- Holds the contact tip of a 500 A robot welding torch, and passes current, heat and shielding gas. Datum: the front face of the water-cooled neck head, forward positive.
- Neck head: M10 x 1 thread, 9 mm deep, with a 6 mm bore behind it. A 4 mm wire liner runs through to the tip, with the gas around it.
- Ceramic diffuser, loose on the head: 14.5 mm bore up to 7 mm, then 12.1 mm up to its front end at 9 mm. It needs gas inside its wide bore, and must be kept from falling out.
- Contact tip: M8 thread, 7 mm long; its shoulder sits at 24 mm.
- The gas nozzle around it has a 19.5 mm bore and is electrically separate.
- Gas: 18 l/min. Spatter and radiant heat.
- Changed with a spanner as a wear part; 400 a year fitted.

Current and heat both have to reach the cooled head, so this is copper, turned from bar. A 12 mm shoulder seats on the head's face and the M10 stud pulls it tight. The thinnest ring, in the thread's undercut, is 8.7 x 6 mm: 31 mm², or 16 A/mm² over a 2 mm length beside the cooled head.

The shank stays at 12 mm through the diffuser. At 9.1 mm it steps up to 14 mm, and that step traps the ceramic with 0.1 mm of play, so tightening can't crack it. The 14 mm front leaves 2.75 mm to the nozzle all round.

Gas comes up the 6 mm bore round the liner. It leaves by four 2 mm cross holes, 3 mm from the head, inside the diffuser's wide bore. The M8 thread is 8 mm deep for the tip's 7 mm, so the tip's shoulder always seats. Two flats, 12 mm across, take the spanner at the front.

The part in FreeCAD (millimetres):

```python
"""Tip holder A. Z runs forward, and the front face of the neck head, the brief's datum, lies at z = 38."""

import FreeCAD as App
import Part
from FreeCAD import Vector


def radial(angle, radius, z):
    """A place that looks away from the axis."""
    turn = App.Placement(Vector(0, 0, 0), App.Rotation(Vector(0, 0, 1), angle))
    return turn * App.Placement(Vector(radius, 0, z), App.Rotation(Vector(0, 1, 0), 90))


def spaced(count, first=0):
    return [first + 360 / count * k for k in range(count)]


GAP = 0.1  # end play of the diffuser, along the axis
CONDUCTOR_BORE = 6
HEAD_END = 38
HOLDER_THREAD_D = 10
DIFFUSER_END = 47
GAS_HOLE_D = 2
GAS_HOLE_Z = 41.5
SHANK_D = 12
HOLDER_D = 14
HOLDER_FLATS = (12, 5)
TIP_L = 23
TIP_THREAD_D = 8
TIP_THREAD_L = 7
TIP_RECESS = 1
MOUTH_A = 86
TIP_A = MOUTH_A - TIP_RECESS - TIP_L


def section(outside, inside):
    """Half of a turned piece's section, to be revolved about Z."""
    corners = [Vector(d / 2, 0, z) for d, z in outside + inside[::-1]]
    return Part.Face(Part.makePolygon(corners + corners[:1]))


def flats(shape, across, start, end):
    """Cuts two spanner flats."""
    right = Part.makeBox(10, 40, end - start, Vector(across / 2, -20, start))
    left = Part.makeBox(10, 40, end - start, Vector(-across / 2 - 10, -20, start))
    return shape.cut([right, left])


end = TIP_A
tapped = end - TIP_THREAD_L - 1
back_chamfer = 0.7
front_chamfer = 0.8

# corners (diameter, z) with z rising
outside = [
    (HOLDER_THREAD_D - 2 * back_chamfer, HEAD_END - 8),
    (HOLDER_THREAD_D, HEAD_END - 8 + back_chamfer),
    (HOLDER_THREAD_D, HEAD_END - 2),
    (8.7, HEAD_END - 2),
    (8.7, HEAD_END),
    (SHANK_D, HEAD_END),
    (SHANK_D, DIFFUSER_END + GAP),
    (HOLDER_D, DIFFUSER_END + GAP),
    (HOLDER_D, end - front_chamfer),
    (HOLDER_D - 2 * front_chamfer, end),
]
inside = [
    (CONDUCTOR_BORE, HEAD_END - 8),
    (CONDUCTOR_BORE, tapped - 2.5),
    (6.75, tapped - 2.5),
    (6.75, tapped),
    (TIP_THREAD_D, tapped),
    (TIP_THREAD_D, end),
]

across, length = HOLDER_FLATS
holder = section(outside, inside).revolve(Vector(0, 0, 0), Vector(0, 0, 1), 360)
holder = flats(holder, across, end - length, end)

# gas holes
depth = 4
gas_hole = Part.makeCylinder(GAS_HOLE_D / 2, depth + 1, Vector(0, 0, -depth))
places = [radial(angle, SHANK_D / 2, GAS_HOLE_Z - 0.5) for angle in spaced(4)]
holder = holder.cut([gas_hole.transformed(place.toMatrix()) for place in places])

result = holder
Part.show(result)
```
